Four upright bars form the spine of a robot's torso, between a waist plate and a shoulder bridge.
- The plates are 342 mm apart. An M6 screw through each plate holds each end.
- Sheet-metal carriers for the screen and boards are screwed to the front of the front pair and to the back of the rear pair. Their M4 screws sit 80, 150, 210 and 278 mm above the lower end.
- Load: a push of 90 N at 306 mm above the lower end, shared by the four.
- Fitters should not have to tell left from right or front from rear.
- 240 a year.

Each bar sees 90 × 306 / 4 = 6.9 N m at its foot. A 16 mm square has a section modulus of 683 mm³, so the stress is 10 MPa, and about the same at the lowest cross hole. Strength would allow less. What sets 16 mm is the M6 thread in each end, which keeps 5 mm of wall, and a flat face wide enough for the carriers.

Drawn square bar in 6061-T6 needs only sawing to 342 mm, drilling and tapping; its faces need no machining. The end threads are 14 mm deep. The four M4 threads go right through, so a screw can enter from either side and one bar serves all four places. Their spacing is not symmetrical, so each bar does have a lower end, and that should be marked.

The model, in FreeCAD:

```python
"""Torso bar. Here z counts from the floor under the robot; the bar's lower end is at z = 840."""

import FreeCAD as App
import Part
from FreeCAD import Vector

PITCH = {2: 0.4, 2.5: 0.45, 3: 0.5, 4: 0.7, 5: 0.8, 6: 1, 8: 1.25}
SCREEN_Z = 1084
WAIST_Z = 836
WAIST_T = 4
BAR = 16
BAR_X = 70
BAR_THREAD = 14
YOKE_PLATE_T = 4
YOKE_PLATE_TOP = 1186
CARRIER_HOLES = 68
TRAY_Z = 955
TRAY_HOLES = 70
Y = Vector(0, 1, 0)
Z = Vector(0, 0, 1)


def grid(across, along, x=0, y=0):
    return [(x + u * across / 2, y + v * along / 2) for u in (1, -1) for v in (1, -1)]


def drill(d, depth, points, way):
    return [Part.makeCylinder(d / 2, depth, p, way) for p in points]


def tap(d, depth, point, way):
    """A blind thread with its core hole, three pitches deeper, and the drill's point."""
    r, deep = (d - PITCH[d]) / 2, depth + 3 * PITCH[d]
    return [
        Part.makeCylinder(d / 2, depth, point, way),
        Part.makeCylinder(r, deep, point, way),
        Part.makeCone(r, 0, 0.6 * r, point + way * deep, way),
    ]


BAR_FROM, BAR_TO = WAIST_Z + WAIST_T, YOKE_PLATE_TOP - YOKE_PLATE_T
CARRIER_SCREWS = grid(2 * BAR_X, CARRIER_HOLES, 0, SCREEN_Z)
TRAY_SCREWS = grid(2 * BAR_X, TRAY_HOLES, 0, TRAY_Z)

bar = Part.makeBox(BAR, BAR, BAR_TO - BAR_FROM, Vector(-BAR / 2, -BAR / 2, BAR_FROM))
bar = bar.cut(tap(6, BAR_THREAD, Vector(0, 0, BAR_TO), Vector(0, 0, -1)))
bar = bar.cut(tap(6, BAR_THREAD, Vector(0, 0, BAR_FROM), Z))
bar = bar.cut(drill(4, BAR, [Vector(0, -BAR / 2, z) for x, z in CARRIER_SCREWS + TRAY_SCREWS if x > 0], Y))

result = bar.removeSplitter()
Part.show(result)
```
